This piece joins the two frames of a paper folder, 352 mm apart, holds back the front of the paper stack, which leans on it with up to about 20 N, and leads each sheet from the feed tyres to the first roller nip. From the axis of the 44 mm tyres, the nip is 63 mm ahead and 20 mm below, and the 40 mm roller under it is centred 57 mm ahead and 39 mm below; the feed table's front edge swings on a 148 mm radius about a point 151 mm behind and 35 mm below, from level down to 22°. Each frame has two holes for M4 screws, 10 mm ahead of the axis and 35.5 and 50.5 mm below. A 20 mm wide friction pad, which runs from 2 mm behind the axis to 18 mm ahead with its lower edge 26 mm below, must reach the middle tyre from below and sink by 1.5 mm, its bracket hangs on the piece 51 mm below the axis by two M3 studs, 16 mm to either side of the middle, and a sensor with a 6 mm lens looks up at the sheet 30 mm ahead and 26 mm to the near side, held by an M3 stud 12 mm further to that side; 1,500 a year.

One folded sheet can be wall, floor and cross member together. I use 1.5 mm steel, laser cut, press braked and powder coated, with 20 mm side flanges for screws into both frames.

The wall stands 2 mm behind the tyres' axis. Its top bends through 85° into a floor that starts 1.5 mm below the tyres and rises at 5° toward the nip. The floor ends about 1 mm short of the lower roller, too small a gap for a sheet to dive into easily.

The table's edge moves back as it sinks, so a straight wall would open a gap there. The wall therefore has a knee 59 mm below the axis, and its lowest 22.5 mm lean 19° toward the table.

A window 20.8 mm wide runs from the wall's top 24 mm ahead into the floor for the pad, low enough for its 1.5 mm of travel. Two small holes take the bracket's studs. The sensor has a 6.2 mm hole for its lens and one for its stud.

CAD program (CadQuery, mm):

```python
"""Ramp. The wall that holds the stack back is drawn flat, x up the machine, then stood up.
Once it stands, x runs ahead to the nip, z up and -y to the near side; the tyres' axis lies at x = -20.6, z = 277."""

from math import atan2, copysign, degrees, dist, radians, tan
import cadquery as cq


def bearing(p, q):
    return degrees(atan2(q[1] - p[1], q[0] - p[0]))


SIDES = (-1, 1)
SHEET = 1.5
INNER = 176
SLACK = 0.4
SPRING_L = 12
WALL_X, RAMP_TOP, RAMP_RISE, RAMP_SCREWS = -22.5, 253.5, 5, [(-10.5, 226.5), (-10.5, 241.5)]
KNEE, KNEE_ANGLE, KNEE_L = 218, 19, 22.5  # below its knee the wall follows the table's arc
PAD = (20, 20)
PAD_Z = 251
PAD_GIVE = 1.5
SEPARATOR = (7, 249)
POCKET = (7.6, 2)
BLOCK_FACES = (-4.5, 3.5)
SEAT_Z = SEPARATOR[1] + BLOCK_FACES[0] + POCKET[1] - SPRING_L
RAMP_STUDS = [(s * 16, SEAT_Z - 8.5) for s in SIDES]
FEED_SENSOR = (
    cq.Location((WALL_X + 2 * SHEET, -26, RAMP_TOP - 2 * SHEET), (0, 1, 0), -RAMP_RISE)
    * cq.Location((29, 0, 2 * SHEET), (0, 0, 1), -90)
)
LENS_HOLE, SENSOR_STUD = 6.2, 12


def flange(a, b, height, t=SHEET, angle=90):
    """Bend and flange on the edge a-b of a sheet that lies under z = 0, left of that edge; a positive angle bends down.
    height: the outside height."""
    length, back = dist(a, b), 2 * t * tan(radians(abs(angle) / 2))
    axis_z, way = -2 * t if angle > 0 else t, copysign(1, angle)
    bend = (
        cq.Workplane("XZ")
        .moveTo(length / 2, -t / 2)
        .rect(length, t)
        .revolve(abs(angle), (0, axis_z), (way, axis_z))
    )
    leaf = (
        cq.Workplane("XY")
        .box(length, height - back, t, centered=False)
        .translate((0, back - height, -t))
        .rotate((0, 0, axis_z), (way, 0, axis_z), abs(angle))
    )
    return bend.union(leaf).rotate((0, 0, 0), (0, 0, 1), bearing(a, b)).translate((a[0], a[1], 0))


y, top, half = INNER - 2 * SHEET, RAMP_TOP - 2 * SHEET, PAD[1] / 2 + SLACK
side = flange((KNEE + 2, -y), (top - 3, -y), 20)
pad_notch = (
    cq.Workplane("XY")
    .box(top + 10 - (PAD_Z - PAD_GIVE), 2 * half, PAD[0] + 5, centered=(False, True, False))
    .translate((PAD_Z - PAD_GIVE, 0, -PAD[0] - 4))
)
flat = (
    cq.Workplane("XY")
    .box(top - KNEE, 2 * y, SHEET, centered=(False, True, False))
    .translate((KNEE, 0, -SHEET))
    .union(side)
    .union(side.mirror("XZ"))
    .union(flange((top, 6 - y), (top, y - 6), 47.5, angle=90 - RAMP_RISE))
    .union(flange((KNEE, y - 6), (KNEE, 6 - y), KNEE_L, angle=-KNEE_ANGLE))
    .cut(pad_notch)
)

screw_holes = cq.Workplane("XZ").pushPoints(RAMP_SCREWS).circle(4.5 / 2).extrude(250, both=True)
stud_holes = (
    cq.Workplane("YZ", origin=(WALL_X, 0, 0)).pushPoints(RAMP_STUDS).circle(3 / 2).extrude(2, both=True)
)
sensor_plane = cq.Plane(FEED_SENSOR)
lens_hole = cq.Workplane(sensor_plane).circle(LENS_HOLE / 2).extrude(2, both=True)
sensor_stud_hole = cq.Workplane(sensor_plane).center(SENSOR_STUD, 0).circle(3 / 2).extrude(2, both=True)

ramp = (
    flat.rotate((0, 0, 0), (0, 1, 0), -90)
    .translate((WALL_X, 0, 0))
    .cut(screw_holes)
    .cut(stud_holes)
    .cut(sensor_stud_hole)
    .cut(lens_hole)
)

result = ramp
```
